The first gear after the motor of a small robot drive must turn the motion through a right angle at 4:1 and pass it on at 3:1, at up to about 3,000 rpm in grease. It runs on a fixed 2 mm pin; with heights from the motor's axis, which crosses the pin's, the motor's 8-tooth pinion of module 0.5 has a tip radius of 2.6 mm, a root radius of 1.6, and starts 7.8 mm from the pin. A 36-tooth gear of the same module, on a 5.6 mm shaft 12 mm away, lies from −0.8 to 1 and reaches 9.35 mm from its own axis, while a gear below ends at −1.5 and the cover begins at 4.1. The pinion pushes with about 0.8 N at stall, and 10,000 gears are required yearly.

A face gear meets the motor at a right angle and needs no exact setting of the pinion along its own axis. Acetal, moulded with the next pinion in one piece, is ample for 0.8 N here and 2.2 N on that pinion.

Four to one gives 32 face teeth. They stand from 7.8 to about 8.9 mm from the pin, where the motor's pinion begins. Their tips lie at 1.75, clear of the pinion's root and 0.75 above the 36-tooth gear that passes beneath. Their roots lie at 2.75, just outside the pinion's tips. The flanks lean more toward the outside, as a face gear's must.

The disc behind them is 1.25 mm thick and ends at 4, 0.1 short of the cover; its rim passes the shaft by 0.3 mm. The 12 spur teeth run down to −1.1, past both faces of the gear they drive. A 3.6 mm collar then keeps the gear off the one below and touches it on a small radius, where it rubs least. The pinion's thrust, about 0.3 N, goes the other way, into the cover. The bore is 2.1 mm.

CAD program (CadQuery, mm):

```python
"""Crown gear."""

import math
import cadquery as cq

PIN_D = 2
GEAR_PLAY = 0.1
END_PLAY = 0.1  # at each of the three thrust faces on an axis
DRAFT = 1
MODULE, PRESSURE, BACKLASH, TOOTH_ROOT_R = 0.5, 20, 0.06, 0.17
Z_CROWN = 32
Z_SMALL = 12
SHIFT = 0.3
THIRD_TOP = -1.5
COLLAR_D = 3.6
COLLAR_H = 0.3
CROWN_TIP, CROWN_ROOT, CROWN_BACK, CROWN_IN, CROWN_OUT = 1.75, 2.75, 4, 7.8, 8.9
CROWN_TOOTH = (0.46, 1), (0.34, 1.45)  # tip and root width at the inner and the outer end


def polar(r, degrees):
    return r * math.cos(math.radians(degrees)), r * math.sin(math.radians(degrees))


def lean(height, degrees=DRAFT):
    return height * math.tan(math.radians(degrees))


def spur(z, height, teeth, shift=0.0, addendum=1.0):
    """An involute gear from z up, with a gap on +X; below the base circle the flanks are radial, and they end in a fillet."""
    alpha = math.radians(PRESSURE)
    pitch = MODULE * teeth / 2
    base, tip, root = pitch * math.cos(alpha), pitch + MODULE * (addendum + shift), pitch - MODULE * (1.25 - shift)
    middle = (base + tip) / 2

    def half(r):
        a = math.acos(min(base / r, 1))
        return math.degrees((math.pi / 2 + 2 * shift * math.tan(alpha)) / teeth - BACKLASH / 2 / pitch + math.tan(alpha) - alpha - math.tan(a) + a)

    outline = cq.Workplane("XY", origin=(0, 0, z))
    for k in range(teeth):
        at = 360 * (k + 0.5) / teeth
        start = polar(root, at - half(base))
        outline = outline.moveTo(*start) if k == 0 else outline.lineTo(*start)
        outline = (
            outline.lineTo(*polar(base, at - half(base)))
            .threePointArc(polar(middle, at - half(middle)), polar(tip, at - half(tip)))
            .lineTo(*polar(tip, at + half(tip)))
            .threePointArc(polar(middle, at + half(middle)), polar(base, at + half(base)))
            .lineTo(*polar(root, at + half(base)))
        )
    return (
        outline.close()
        .extrude(height)
        .edges("|Z")
        .filter(lambda e: math.hypot(e.Center().x, e.Center().y) < root + 0.01)
        .fillet(TOOTH_ROOT_R)
    )


def crown_tooth():
    """A face-gear tooth on +X: its flanks lean more toward the outside."""

    def section(tip, root):
        return [(-tip / 2, CROWN_TIP), (tip / 2, CROWN_TIP), (root / 2, CROWN_ROOT), (-root / 2, CROWN_ROOT)]

    inner, outer = CROWN_TOOTH
    return (
        cq.Workplane("YZ", origin=(CROWN_IN, 0, 0))
        .polyline(section(*inner))
        .close()
        .workplane(offset=CROWN_OUT - 0.05 - CROWN_IN)
        .polyline(section(*outer))
        .close()
        .loft(ruled=True)
    )


tooth, collar = crown_tooth().val(), THIRD_TOP + END_PLAY + COLLAR_H

crown_teeth = (
    cq.Workplane("XY")
    .polarArray(0, 180 / Z_CROWN, 360, Z_CROWN)
    .eachpoint(lambda loc: tooth.moved(loc))
)

thrust_collar = (
    cq.Workplane("XZ")
    .polyline([
        (0, collar),
        (COLLAR_D / 2, collar),
        (COLLAR_D / 2 - lean(COLLAR_H, DRAFT / 2), collar - COLLAR_H),
        (0, collar - COLLAR_H),
    ])
    .close()
    .revolve(360, (0, 0), (0, 1))
)

result = (
    cq.Workplane("XY", origin=(0, 0, CROWN_ROOT))
    .circle(CROWN_OUT)
    .extrude(CROWN_BACK - CROWN_ROOT)
    .union(crown_teeth)
    .union(spur(collar, CROWN_ROOT - collar, Z_SMALL, SHIFT))
    .union(thrust_collar)
    .faces(">Z")
    .workplane(origin=(0, 0, 0))
    .hole(PIN_D + GEAR_PLAY)
)
```
